When a robot swings a 25 kg paper sack about, something smooth has to hold it along its long side. The sack is 590 mm long. Two pieces per robot, 600 a year.

The piece is carried by a bar 127 mm long and 30 mm high, with two M6 threads on its centreline, 25 mm either side of the middle. Heights are from that centreline. The sack's side runs from 4 mm above it to 114 mm below, and stands 6 mm in front of the bar's face. Arms of the same jaw cross the piece's plane from 42 mm above.

In an emergency stop the sack leans on it with 650 N, spread along the length. Paint must not touch the paper, nothing may snag it, and flour dust gets washed off.

Bare stainless 304 meets the paint rule and the washing. The pad is a flat plate, 540 x 72 mm, so it backs nearly the whole sack with no joint for paper to catch on, and its corners are rounded to 12 mm.

It runs from 23 mm above the bar's centreline to 49 mm below: clear of the arms by 19 mm, and over the top 53 mm of the sack's side. The holes therefore sit 13 mm above the plate's middle. Their round screw heads stand 3.3 mm proud, but close to the sack's top edge, where a filled sack curves away.

Thickness is held between two limits. The gap to the sack is 6 mm, and 4.76 mm leaves 1.2 mm. Each end overhangs the bar by 206 mm; with 650 N over the length the plate sees about 94 MPa there and gives some 2 mm, well within 304. It is laser-cut, rounded along its front edges and passivated, with no bending.

The sack reaches 25 mm past each end of the plate and 65 mm below it, and is pressed over those edges. Left square from the laser, they could cut the paper, so the plate's whole outline is rounded to 1 mm on the sack's side, after cutting and before the plate is passivated. Only the rims of the two holes stay square, as the screw heads cover them.

The model, in FreeCAD:

```python
"""Side pad. The origin is the middle of its back, 13 below the bar's centreline: x along the bar, y up, z towards the sack.
PAD_BAR and the y of SIDE_PAD give the places of bar and plate from the shaft on which the jaw swings."""

import FreeCAD as App
import Part
from FreeCAD import Vector

CLEAR = {3: 3.4, 4: 4.5, 5: 5.5, 6: 6.6, 8: 9, 10: 11, 12: 13.5, 16: 17.5, 20: 22}
PAD_BAR = (64, -115)
SIDE_PAD = dict(size=(540, 72), t=4.76, y=-128, screws=(-25, 25), edge=1)  # edge: radius round the front, over which the sack is pressed


def pane(w, h, r):
    """A rectangle with round corners."""
    arcs = [
        Part.makeCircle(r, Vector(i * (w / 2 - r), j * (h / 2 - r), 0), Vector(0, 0, 1), start, start + 90)
        for i, j, start in ((-1, -1, 180), (1, -1, 270), (1, 1, 0), (-1, 1, 90))
    ]
    edges = []
    for arc, following in zip(arcs, arcs[1:] + arcs[:1]):
        edges += [arc, Part.makeLine(arc.Vertexes[-1].Point, following.Vertexes[0].Point)]
    return Part.Face(Part.Wire(edges))


pad = pane(*SIDE_PAD["size"], 12).extrude(Vector(0, 0, SIDE_PAD["t"]))
for x in SIDE_PAD["screws"]:
    pad = pad.cut(Part.makeCylinder(CLEAR[6] / 2, SIDE_PAD["t"] + 2, Vector(x, PAD_BAR[1] - SIDE_PAD["y"], -1)))

front = max(pad.Faces, key=lambda f: f.CenterOfMass.z)
pad = pad.makeFillet(SIDE_PAD["edge"], front.OuterWire.Edges)  # not the holes' rims, which lie under the screw heads

result = pad
Part.show(result)
```
